When the cover of a three-pole fuse holder is opened, the contacts on the busbar side may still be live. This guard stays over them until the fitter has made the busbars dead and pulls it off by hand to change fuses.

Datum: x from the centre, y rearward from the base's front, z from the upper fuse nuts' axis.
- Nuts: x 0 and ±78, 13 mm across, reaching y -44.3. Copper behind them rises to z 29.5.
- Fuses: 54 mm across, axes at y -12, running down from the contacts.
- Phase barriers at x ±39, 1.6 mm thick at y -41 and 2.5 mm at y 8: front edges at y -41 from z -36.5 to 14.5; further forward above and below.
- Chassis side walls: inner faces at x ±109.6 near their holes, leaning in to ±109.2 at y 8; holes from y -25.5 to -20.5, z -17 to -5.
- A test probe 3.5 mm thick must reach each contact at z -7.
- A 5 mm hex key must reach a screw at x -46.5, z -11, or z -26 if its clamp is turned.
- The shut cover comes to y -43.5 at the barriers.
- Warm, dry surroundings; 4,000 yearly.

A single cover across all three poles is quick to remove, so I make one stepped shell 218 mm wide and 2 mm thick. Its front rests on the barriers' edges, and slits let the barriers pass through the rest. Arches in the lower shelf clear each fuse by 1.3 mm. The chassis walls lean in toward the rear, so a roof of the shell's full width would have no play between them at its rear edge. Each end of the roof therefore tapers in by 0.4 mm toward that edge, which leaves 0.4 mm of play there on each side.

The nuts reach further forward than the face. Small domes cover them, 0.4 mm clear of their ends, so the whole guard need not stand further out. Slots 4 mm wide admit the probe. One slot 7 mm wide and 22 mm long takes the key in either position of the clamp.

Each end is a free tongue 1.8 mm thick with a barb 1.2 mm high, ramped both ways so that it pulls out by hand. The shut cover stands 0.5 mm in front and keeps the guard from working loose.

It is injection moulded in flame-retardant PA6. The 30% glass keeps a wide, thin shell stiff near warm contacts. A slide at each end forms the barb.

The part in CadQuery (millimetres):

```python
"""Contact guard. Covers the busbar-side risers, pads, nuts and fuse ends while the cover is open; its barbs are ramped, so that it pulls off.
The upper fuse nuts' axis is at z = 298.5 here."""

import cadquery as cq

DRAFT = 0.6
GUARD_BARB = 1.2
GUARD_TAPER = 0.4
MID = 220
PITCH = 78
POLES = (-PITCH, 0, PITCH)
BARRIERS = (-PITCH / 2, PITCH / 2)
BAYS_HALF = 110.5
FACE_Z = 232
FUSE_D = 54
BLADE_T = 6.3
BOLT_PITCH = 133
BOLTS = (FACE_Z - BOLT_PITCH / 2, FACE_Z + BOLT_PITCH / 2)
NUT_L = 29
BAR_PITCH = 60
BARS = (MID + BAR_PITCH, MID, MID - BAR_PITCH)
PAD_Y = -9
HANDS = (1, 1, -1)
GUARD_HALF, GUARD_Y, GUARD_STEP, GUARD_LOW, GUARD_HIGH, GUARD_T = 109.2, -41, -17, 262, 313, 2
GUARD_SNAP_Y, GUARD_SNAP_Z, GUARD_SNAP_W = -25.5, (GUARD_LOW + GUARD_HIGH) / 2, 10
FUSE_Y, GUARD_ROOF, GUARD_REAR, DOME_R, DOME_Y = PAD_Y - BLADE_T / 2, MID + BAYS_HALF, 8, 8, PAD_Y - BLADE_T - NUT_L - 0.4
GUARD_OUTSIDE = ((FUSE_Y, GUARD_LOW - 0.2), (GUARD_Y - GUARD_T, GUARD_LOW + 0.3), (GUARD_Y - GUARD_T, GUARD_HIGH - 0.3),
                 (GUARD_STEP - GUARD_T, GUARD_HIGH), (GUARD_STEP - GUARD_T, GUARD_ROOF - 0.2), (GUARD_REAR, GUARD_ROOF + 0.2))
CLAMP_X = 31.5
CLAMP_SCREW = 7.5
CLAMP_KEY = 5
CLAMPS = [(x + hand * CLAMP_X, bar) for x, hand, bar in zip(POLES, HANDS, BARS)]


def front(y):
    """Workplane in x and z; it extrudes toward the front."""
    return cq.Workplane("XZ", origin=(0, y, 0))


def level(z):
    """Workplane in x and y."""
    return cq.Workplane("XY", origin=(0, 0, z))


nuts = [(x, BOLTS[1]) for x in POLES]
guard = (
    cq.Workplane("YZ")
    .polyline([
        *GUARD_OUTSIDE, (GUARD_REAR, GUARD_ROOF - 1.6), (GUARD_STEP, GUARD_ROOF - GUARD_T), (GUARD_STEP, GUARD_HIGH - GUARD_T),
        (GUARD_Y, GUARD_HIGH - GUARD_T - 0.3), (GUARD_Y, GUARD_LOW + GUARD_T + 0.3), (FUSE_Y, GUARD_LOW + GUARD_T - 0.2),
    ])
    .close()
    .extrude(GUARD_HALF, both=True)
)

# ends of the roof taper in toward the rear, as the chassis walls do
taper = (
    level(GUARD_HIGH)
    .polyline([(GUARD_HALF, GUARD_STEP), (GUARD_HALF + 1, GUARD_REAR), (GUARD_HALF - GUARD_TAPER, GUARD_REAR)])
    .close()
    .extrude(GUARD_ROOF + 1 - GUARD_HIGH)
)
guard = guard.cut(taper).cut(taper.mirror("YZ"))

# arches over the fuses
arches = level(GUARD_LOW - 1).pushPoints([(x, FUSE_Y) for x in POLES]).circle(FUSE_D / 2 + 1.3).extrude(2 * GUARD_T)
guard = guard.cut(arches)

# slits for the barriers
slits = front(10).pushPoints([(x, GUARD_HIGH) for x in BARRIERS]).rect(4, MID).extrude(10 - GUARD_Y, taper=DRAFT)
guard = guard.cut(slits)

# domes over the nuts
wall = 1.5
guard = guard.union(front(GUARD_Y).pushPoints(nuts).circle(DOME_R + wall).extrude(GUARD_Y - DOME_Y + wall, taper=2))
guard = guard.cut(front(GUARD_Y).pushPoints(nuts).circle(DOME_R).extrude(GUARD_Y - DOME_Y, taper=2))

# slots for a test probe, and for the key of the upper clamp
guard = guard.cut(front(GUARD_Y).pushPoints([(x, z - 9.5) for x, z in nuts]).slot2D(11, 4, 90).extrude(10))
guard = guard.cut(front(GUARD_Y).pushPoints(CLAMPS[:1]).slot2D(2 * CLAMP_SCREW + CLAMP_KEY + 2, CLAMP_KEY + 2, 90).extrude(10))

# springy ends
end_x = GUARD_HALF - 1.8 / 2
ends = (
    cq.Workplane("ZX", origin=(0, GUARD_Y, 0))
    .pushPoints([(GUARD_SNAP_Z, -end_x), (GUARD_SNAP_Z, end_x)])
    .rect(GUARD_HIGH - GUARD_LOW - 12, 1.8)
    .extrude(GUARD_STEP - GUARD_T - GUARD_Y, taper=DRAFT)
)
guard = guard.union(ends)

root, tip = GUARD_HALF - 1, GUARD_HALF + GUARD_BARB
barb = (
    level(GUARD_SNAP_Z)
    .polyline([(root, GUARD_SNAP_Y - 1.3), (tip, GUARD_SNAP_Y + 0.9), (tip, GUARD_SNAP_Y + 1.7), (root, GUARD_SNAP_Y + 6)])
    .close()
    .extrude(GUARD_SNAP_W / 2, both=True)
)
guard = guard.union(barb).union(barb.mirror("YZ"))

result = guard
```
